- The foot drive of a toy robot has two intermediate shafts, and one gear design must serve both. There are two drives in each robot: 400,000 gears a year.
- All gears: module 0.5, 20°. Shafts are fixed, 2 mm thick and 12.5 mm apart.
- The first gear is driven by a nylon pinion of 9 teeth, shifted out by 0.3, on a motor at 9,000 rpm, 12.25 mm away.
- The second drives a nylon wheel of 40 teeth, shifted in by 0.3 and 3.6 mm wide, 12.5 mm away.
- Each gear drives the next at 4:1. The driven wheels' undersides lie 4.4 mm apart along the shafts.
- Each gear runs on a case boss, 4.4 mm across, whose top is 0.7 mm below the underside of the wheel that it drives.
- Worst load: the last wheel stalls at 0.15 N m. Greased.

The 12.25 mm centre distance and the 9-tooth pinion call for a wheel of 40 teeth, and 4:1 then sets a pinion of 10. The pinion is shifted out by 0.3, which thickens its roots, and the wheel in by 0.3, so the centre distances stay standard.

The stall puts 0.15 / 0.010 = 15 N on the pinion's teeth. Over 3.6 mm, with a form factor near 0.3, that is 28 MPa, which acetal carries.

The next wheel's teeth reach to 2.15 mm from this shaft, just over the boss. So the pinion is 4.9 mm long and stands 0.5 mm past that wheel, and the teeth can't rub on the boss.

The wheel is 2.8 mm wide, with a ring recess 1.2 mm deep that evens out the wall. The bore is 2.15 mm.

Acetal runs well against the nylon gears. Where two of these gears mesh it runs on itself and relies on grease. It is injection moulded, pin-gated on the wheel's rim.

The part in FreeCAD (millimetres):

```python
"""Foot gear."""

import math
import FreeCAD as App
import Part
from FreeCAD import Vector

MODULE, SHIFT, BACKLASH = 0.5, 0.3, 0.1
PINION_OVER = 0.5  # a pinion or its hub stands past the wheel that it drives, so that this clears the pinion's boss at the end of its float
SHAFT_BORE = 2.15
FOOT_TEETH = {"motor": 9, "wheel": 40, "pinion": 10, "axle": 40}
FOOT_LAYERS = (8.6, 4.2, -0.2)


def polar(radius, degrees):
    angle = math.radians(degrees)
    return Vector(radius * math.cos(angle), radius * math.sin(angle), 0)


def ring(outside, inside, z0, z1):
    outer = Part.makeCylinder(outside / 2, z1 - z0, Vector(0, 0, z0))
    return outer.cut(Part.makeCylinder(inside / 2, z1 - z0, Vector(0, 0, z0)))


def teeth(count, shift):
    """An involute outline of 20 degrees, with a tooth on +X."""
    pitch, angle = MODULE * count / 2, math.radians(20)
    base, root, tip = pitch * math.cos(angle), pitch - MODULE * (1.25 - shift), pitch + MODULE * (1 + min(shift, 0.2))
    involute = lambda a: math.tan(a) - a
    thick = MODULE * (math.pi / 2 + 2 * shift * math.tan(angle)) - BACKLASH
    half = lambda r: math.degrees(thick / (2 * pitch) + involute(angle) - involute(math.acos(min(base / r, 1))))
    start, edges = base if base > root + 0.1 else root, []
    middle = (start + tip) / 2
    for k in range(count):
        at = lambda r, s, n=0: polar(r, 360 * (k + n) / count + s * half(r))
        if start > root:
            edges.append(Part.LineSegment(at(root, -1), at(start, -1)).toShape())
        edges.append(Part.Arc(at(start, -1), at(middle, -1), at(tip, -1)).toShape())
        edges.append(Part.LineSegment(at(tip, -1), at(tip, 1)).toShape())
        edges.append(Part.Arc(at(tip, 1), at(middle, 1), at(start, 1)).toShape())
        if start > root:
            edges.append(Part.LineSegment(at(start, 1), at(root, 1)).toShape())
        edges.append(Part.LineSegment(at(root, 1), at(root, -1, 1)).toShape())
    return Part.Face(Part.Wire(edges))


def gear(wheels, bore):
    """Wheels (teeth, from, to, shift) on one bore; pinions are shifted out and wheels in, so that centre distances stay standard."""
    bodies = [
        teeth(count, shift).translated(Vector(0, 0, z0)).extrude(Vector(0, 0, z1 - z0))
        for count, z0, z1, shift in wheels
    ]
    body = bodies[0].multiFuse(bodies[1:]).removeSplitter()
    return body.cut(Part.makeCylinder(bore / 2, 40, Vector(0, 0, -20)))


part = gear([(FOOT_TEETH["wheel"], 0, 2.8, -SHIFT), (FOOT_TEETH["pinion"], FOOT_LAYERS[1] - FOOT_LAYERS[0] - PINION_OVER, 0, SHIFT)], SHAFT_BORE)
part = part.cut(ring(15, 5, 1.6, 3))

result = part
Part.show(result)
```
